Between the engine room and the tank bay of a planing boat, 200 of which are built a year, a watertight wall is needed that also holds electrical gear. From centre line and base line, the hull's inside runs from the keel at z = 392 mm to x = 802, z = 755, then x = 847, and up to x = 942 at z = 1,260; the deck's inside rises from z = 1,318 there to 1,672 at x = 497, a corner rounded to about 340 mm; two girders with tops 104 wide at z = 630, edges rounded to 12, flanks that spread by 6° and flanges 230 wide and 5 thick on the bottom pass through at x = ±286. Two payload rails hang on M10 bolts at x = ±254 and ±318, z = 920, with 2.4 kN each in a slam, 58 mm off the wall on brackets that reach down to z = 880, an electronics box on M8 screws at x = ±225, z = 1,270 and 1,570, a payload socket sits in a 30 mm hole at x = -400 (to port), z = 1,300, and 13 leads and 4 fuel hoses pass in seals for 20 and 32 mm holes, while either side may flood to z = 920.

Water to z = 920 presses on this wall with only about 1 kN in all, so the fixings decide its thickness. I take 12 mm plywood, routed and painted: it is flat, needs no mould and holds screws anywhere.

Each rail puts 2.4 kN on two M10 bolts. That is 2,400 / (2 x 10 x 12) = 10 MPa of bearing. The load stands 58 mm off the wall, though, and the bracket's foot ends 40 mm below the bolts, so each bolt also pulls with about 2,400 x 58 / 40 / 2 = 1.7 kN. A plain 20 mm washer would press the plywood with 8 MPa, enough to dent it; one of 30 mm brings that down to 2.8 MPa, so large washers go under the nuts.

The edge follows hull and deck with a small gap for adhesive. Notches rest on the girders' tops and clear their flanks by 3 mm; their upper corners are rounded to 8 mm. These gaps lie below the flood level, so they are filled with adhesive too, and the whole edge is tabbed to hull, girders and deck on both faces.

The leads pass at z = 1,120 and higher and the hoses at 985, so every seal lies above the flood level. A 60 mm hole high up takes a membrane breather, which evens out the pressure between the rooms. Pilot holes of 3.5 mm place the wall units without measuring. Eight of them, for the charge splitter and the suction foot, run through the wall at z = 460 to 870, and the four rail bolts lie at 920: the wall is watertight only if these screws and bolts are bedded in sealant. There is no hatch, because one more opening would be one more seal.

The model, in build123d:

```python
"""Engine bulkhead, drawn flat: x to starboard from the centre line, y up from the base line (the boat's z).

The aft face lies on z = 0, and the thickness runs forward, along -z.
"""

import math
from build123d import *

BOND = 0.1  # adhesive line
SIDES = (1, -1)  # starboard, port
UP = Vector(0, 0, 1)
DOWN = Vector(0, 0, -1)
CLEAR = {3: 3.4, 4: 4.5, 5: 5.5, 6: 6.6, 8: 9, 10: 11, 12: 13.5, 16: 17.5}  # clearance holes by thread
LENGTH, BEAM = 8400, 1930
RIM = 1255
SHEER = 1330
WIDEST, BOW_RADIUS, STERN_TAPER = 3000, 16400, 0.65  # the sheer in plan: a straight run, then one arc
STEM = LENGTH - 5
BAND = 3
HULL_WALL = 7
HULL_BOTTOM = 11
SKIRT = 4
JOINT_GAP = 3
LIP_WALL = 4
LIP_OUT = BAND + SKIRT + JOINT_GAP
LIP_IN = LIP_OUT + LIP_WALL
STEM_FROM, STEM_LEAN = 6000, 1.4  # forward of here the sections lean, until the last one is the stem's face
CHINE_FLAT, KNUCKLE_STEP = 0.06, 7
HULL_ROWS = [  # station, keel height, chine half width, chine height, knuckle height
    (0, 380, 850, 725, 1055), (600, 380, 853, 730, 1052), (1200, 380, 856, 735, 1049), (1800, 380, 857, 740, 1046),
    (2400, 380, 855, 745, 1044), (3000, 380, 846, 750, 1044), (3600, 380, 820, 754, 1045), (4200, 381, 770, 758, 1049),
    (4800, 389, 692, 763, 1056), (5400, 412, 590, 771, 1065), (6000, 458, 472, 783, 1076), (6600, 535, 347, 799, 1088),
    (7200, 630, 226, 818, 1100), (7800, 732, 115, 838, 1112), (STEM, 836, 16, 858, 1124)]
DECK_WALL = 5
SEAL_GAP = 6
DECK_ROWS = [  # station, crown above the sheer, half width of the crown, shoulder radius
    (0, 436, 545, 150), (600, 416, 540, 175), (1200, 396, 530, 220), (1800, 375, 515, 285), (2400, 351, 497, 360),
    (3000, 323, 476, 440), (3600, 296, 452, 510), (4200, 272, 424, 560), (4800, 251, 390, 570), (5400, 230, 348, 540),
    (6000, 206, 297, 470), (6600, 177, 238, 380), (7200, 137, 171, 270), (7800, 80, 98, 155), (STEM, 12, 22, 40)]
STRINGER_AT, STRINGER_TOP, STRINGER_RUN = 286, 630, (120, 4850)  # 572 between centres: the standard 22.5 inch engine beds
STRINGER_CROWN, STRINGER_FLANGE, STRINGER_WALL, STRINGER_DRAFT = 52, 115, 5, 6
PANEL, LAND = 12, 2
ENGINE_BULKHEAD, PAYLOAD_BULKHEAD, BOW_BULKHEAD = 2220, 5000, 5988  # their aft faces
BREATHER, BREATHER_SCREWS = 60, (66, 66)  # hole; screws apart
BREATHERS_AT = {ENGINE_BULKHEAD: (-340, 1560), PAYLOAD_BULKHEAD: (-400, 1420), BOW_BULKHEAD: (-530, 1290)}  # high on each aft face
FUEL_HOSE = (10, 18)
RAIL_AT = STRINGER_AT
RAIL_FOOT = 1000
BRACKET_BOLTS = (64, 80)
BOX_AT = 1420
BOX_POSTS = (450, 300)
AFT_ROW, FORE_ROW = 28, 70  # the rows of glands, from the box's back
GLANDS = {"engine": (-189, AFT_ROW), "run": (-147, FORE_ROW), "seacock": (-147, AFT_ROW), "valves": (-189, FORE_ROW), "fire": (-105, AFT_ROW),
          "control": (-63, FORE_ROW), "bilge": (-63, AFT_ROW), "senders": (21, FORE_ROW), "supply": (-21, AFT_ROW), "data": (21, AFT_ROW),
          "payload": (63, FORE_ROW), "mast supply": (105, AFT_ROW), "heading": (147, FORE_ROW), "aerials": (147, AFT_ROW), "converter": (189, FORE_ROW)}  # along the lower wall
AFT_LEADS = {"Bulkhead seal": ("engine", "seacock", "fire", "bilge", "payload"), "Trunk seal": ("run", "control", "data", "mast supply", "converter"), "Supply seal": ("supply", "aerials")}
LEAD_LEVELS = {AFT_ROW: 1160, FORE_ROW: 1120}  # the height at which the lead of each row of glands passes the bulkhead
WALL_UNITS = {"Isolator": ([(-170, 960), (0, 960), (170, 960)], (90, 44)), "Bus bar": ([(-300, 1060)], (150, 22)), "Fuse block": ([(-650, 1385)], (150, 90)),
              "Standby fuse block": ([(-490, 1450)], (100, 70)), "Fuel filter": ([(-700, 1180)], (130, 50)), "Extinguisher": ([(690, 1170)], (160, 180)),
              "Charge splitter": ([(-470, 830)], (150, 80)), "Vented loop": ([(340, 1520), (490, 1520)], (120, 40))}  # places and screws
BAY_UNITS = {"Bay pump": ([(-650, 1180)], (110, 140)), "Suction foot": ([(0, 480)], (70, 40))}  # on the bulkhead's forward face
PAYLOAD_SOCKET = (-400, 1300)
SOCKET_SCREWS = (48, 48)
LEAD = 6
HOSE_LEVEL = 985
PUMP_SEAL = (-500, 1250)
SEALS_AT = {name: [(-GLANDS[lead][0], LEAD_LEVELS[GLANDS[lead][1]]) for lead in leads] + [PUMP_SEAL] * (name == "Bulkhead seal") for name, leads in AFT_LEADS.items()}
SEALS_AT["Fuel hose seal"] = [(-400 - 60 * k, HOSE_LEVEL) for k in range(4)]
SEAL_SIZES = {"Bulkhead seal": (LEAD, 20), "Trunk seal": (8, 20), "Supply seal": (10, 20), "Fuel hose seal": (FUEL_HOSE[1], 32)}  # bore and hole
PILOT = 3.5  # for the 4.8 pan-head screws


def tan(degrees):
    return math.tan(math.radians(degrees))


def both(half):
    """A closed outline from its starboard half."""
    return [*half, *((-p[0], *p[1:]) for p in reversed(half) if p[0] > 1e-6)]


def across(y):
    """The transverse plane at y, with the boat's x and z as its axes."""
    return Plane.XZ.offset(-y)


def grid_of(wide, long):
    return [(u * wide / 2, v * long / 2) for u in SIDES for v in SIDES]


BOW_ARC_FROM = WIDEST - BOW_RADIUS * math.sin(math.radians(STERN_TAPER))


def half_breadth(y, inset=0):
    radius = BOW_RADIUS - inset
    on_arc = max(y, BOW_ARC_FROM)
    return BEAM / 2 - BOW_RADIUS + math.sqrt(radius**2 - (on_arc - WIDEST) ** 2) - (on_arc - y) * tan(STERN_TAPER)


def hull_lines(row):
    """Starboard points of one section: keel, chine flat, chine, knuckle, rim."""
    station, keel, wide, chine, knuckle = row
    lean = STEM_LEAN * (max(station - STEM_FROM, 0) / (STEM - STEM_FROM)) ** 2
    rim = half_breadth(station, BAND)
    side = lambda z: wide + (rim - wide) * (z - chine) / (RIM - chine)
    half = [(0, keel), (wide * (1 - CHINE_FLAT), chine), (wide, chine), (side(knuckle), knuckle), (side(RIM + 5), RIM + 5)]
    return [Vector(x, station - lean * (RIM - z), z) for x, z in half]


def hull_inside(k, depth=0):
    """Points of the inner skin at row k, or `depth` further in: keel, chine flat, chine, rim."""
    wall, topside = HULL_BOTTOM + depth, HULL_WALL + depth
    keel, flat, chine, _, rim = here = hull_lines(HULL_ROWS[k])
    aft, fore = (hull_lines(HULL_ROWS[i]) for i in (max(k - 1, 0), min(k + 1, len(HULL_ROWS) - 1)))
    square = Vector(1, 0, 0).cross(rim - keel)
    inward = lambda a, b, j: (here[b] - here[a]).cross(fore[j] - aft[j]).normalized()

    def moved(j, n1, d1, n2, d2):
        return here[j] + (n2.cross(square) * d1 + square.cross(n1) * d2) / n1.dot(n2.cross(square))

    points = [moved(0, inward(0, 1, 0), wall, Vector(1, 0, 0), 0), moved(1, inward(0, 1, 1), wall, UP, wall),
              moved(2, UP, wall, inward(2, 4, 2), topside + KNUCKLE_STEP / 2), moved(4, inward(2, 4, 4), LIP_IN - BAND + 0.5, UP, 0)]
    points[2].X = max(points[2].X, 5)
    points[1].X = min(max(points[1].X, 3), points[2].X - 2)
    points[0] = min(points[0], Vector(0, points[1].Y - 2 * STEM_LEAN, points[1].Z - 2), key=lambda p: p.Z)
    return points


def fair_points(sections, y):
    """Where the lines through some sections pass station y."""
    lines = [Edge.make_spline(run, parameters=list(range(len(run)))) for run in zip(*sections)]
    return [line.intersect(across(y)).vertex().center() for line in lines]


def hull_at(y):
    """Keel, chine flat, chine and rim in x and z, just clear of the inner skin over a bulkhead's thickness."""
    hull = [fair_points([hull_inside(k, 2 * BOND) for k in range(len(HULL_ROWS))], at) for at in (y, y + PANEL)]
    return [(min(a.X, b.X), max(a.Z, b.Z)) for a, b in zip(*hull)]


def land_spans(y, flat):
    """From and to, in x; the keel and the stringers lie between them."""
    return [(50, STRINGER_AT - STRINGER_FLANGE - 35), (STRINGER_AT + STRINGER_FLANGE + 35, flat - 30)] if y < STRINGER_RUN[1] else [(50, flat - 30)]


def deck_lines(row, depth):
    """Starboard points of one section, `depth` under the skin: foot of the facet, corner of the crown."""
    station, high, crown, _ = row
    edge = half_breadth(station, BAND + 2)
    slope = math.atan2(high - 1, edge - crown)
    foot = edge - (DECK_WALL + 1 if depth else 0)
    return [(foot, SHEER + 1 + (edge - foot) * math.tan(slope) - depth / math.cos(slope)), (crown - depth * math.tan(slope / 2), SHEER + high - depth)]


LEDGE_DEEP = DECK_WALL + SEAL_GAP


def bottom_edge(y, tight=False):
    """Starboard points of the lower edge, up to the chine; `tight` starts it at the keel. The notch bears on the stringer's crown."""
    keel, flat, chine, _ = hull_at(y)
    bottom = lambda x, gap=LAND: (x, keel[1] + (flat[1] - keel[1]) * x / flat[0] + gap)
    spans = [[bottom(x) for x in span] for span in land_spans(y, flat[0])]
    if tight:
        spans[0][0] = bottom(0)
    if len(spans) > 1:
        over, crown = STRINGER_WALL + 3, STRINGER_TOP + BOND
        flank = lambda side, z: STRINGER_AT + side * (STRINGER_CROWN + 3 + (STRINGER_TOP - z) * tan(STRINGER_DRAFT))
        inner, outer = ([bottom(STRINGER_AT + side * (STRINGER_FLANGE + 5), over), bottom(flank(side, bottom(flank(side, crown))[1]), over), (flank(side, crown), crown)] for side in (-1, 1))
        spans.insert(1, inner + outer[::-1])
    return [*(point for span in spans for point in span), flat, chine]


def round_notches(outline):
    corners = [v for v in outline.vertices() if abs(v.Y - STRINGER_TOP - BOND) < 0.01]
    if corners:
        fillet(corners, 8)


def bulkhead_outline(y, under_deck):
    """A bulkhead's outline in x and z, clear of hull and deck over its whole thickness."""
    rim = hull_at(y)[3]
    foot, corner = fair_points([[Vector(x, row[0], z) for x, z in deck_lines(row, under_deck)] for row in DECK_ROWS], y + PANEL)
    shoulder = fair_points([[Vector(row[3], row[0], 0)] for row in DECK_ROWS], y)[0].X
    eaves = (rim[0] - 0.6, foot.Z + (foot.X - rim[0]) * (corner.Z - foot.Z) / (foot.X - corner.X))
    with BuildSketch() as outline:
        Polygon(*both([*bottom_edge(y, tight=True), (eaves[0], rim[1]), eaves, (corner.X, corner.Z)]), align=None)
        fillet(outline.vertices().group_by(Axis.Y)[-1], round(shoulder))
        round_notches(outline)
    return outline.sketch


def bracket_bolts():
    return [(side * RAIL_AT + k * BRACKET_BOLTS[0] / 2, RAIL_FOOT - BRACKET_BOLTS[1]) for side in SIDES for k in (-1, 1)]


def box_mounts():
    return [(u, BOX_AT + v) for u, v in grid_of(*BOX_POSTS)]


def wall_screws(name):
    places, screws = (WALL_UNITS | BAY_UNITS)[name]
    return [(x + u, z + v) for x, z in places for u, v in grid_of(*screws)]


def socket_screws():
    return [(PAYLOAD_SOCKET[0] + u, PAYLOAD_SOCKET[1] + v) for u, v in grid_of(*SOCKET_SCREWS)]


def panel(outline, thick, holes):
    """A routed panel with its top at z = 0; holes are (points, diameter)."""
    with BuildPart() as part:
        with BuildSketch():
            add(outline)
            for points, diameter in holes:
                with Locations(*points):
                    Circle(diameter / 2, mode=Mode.SUBTRACT)
        extrude(amount=thick, dir=DOWN)
    return part.part


def breather_holes(y):
    x, z = BREATHERS_AT[y]
    return [([(x, z)], BREATHER), ([(x + u, z + v) for u, v in grid_of(*BREATHER_SCREWS)], PILOT)]


pilots = [p for name in WALL_UNITS | BAY_UNITS for p in wall_screws(name)] + socket_screws()

result = panel(bulkhead_outline(ENGINE_BULKHEAD, LEDGE_DEEP + DECK_WALL + 0.3), PANEL,
             [(pilots, PILOT), (bracket_bolts(), CLEAR[10]), (box_mounts(), CLEAR[8]), ([PAYLOAD_SOCKET], 30), *breather_holes(ENGINE_BULKHEAD),
              *((places, SEAL_SIZES[name][1]) for name, places in SEALS_AT.items())])
```
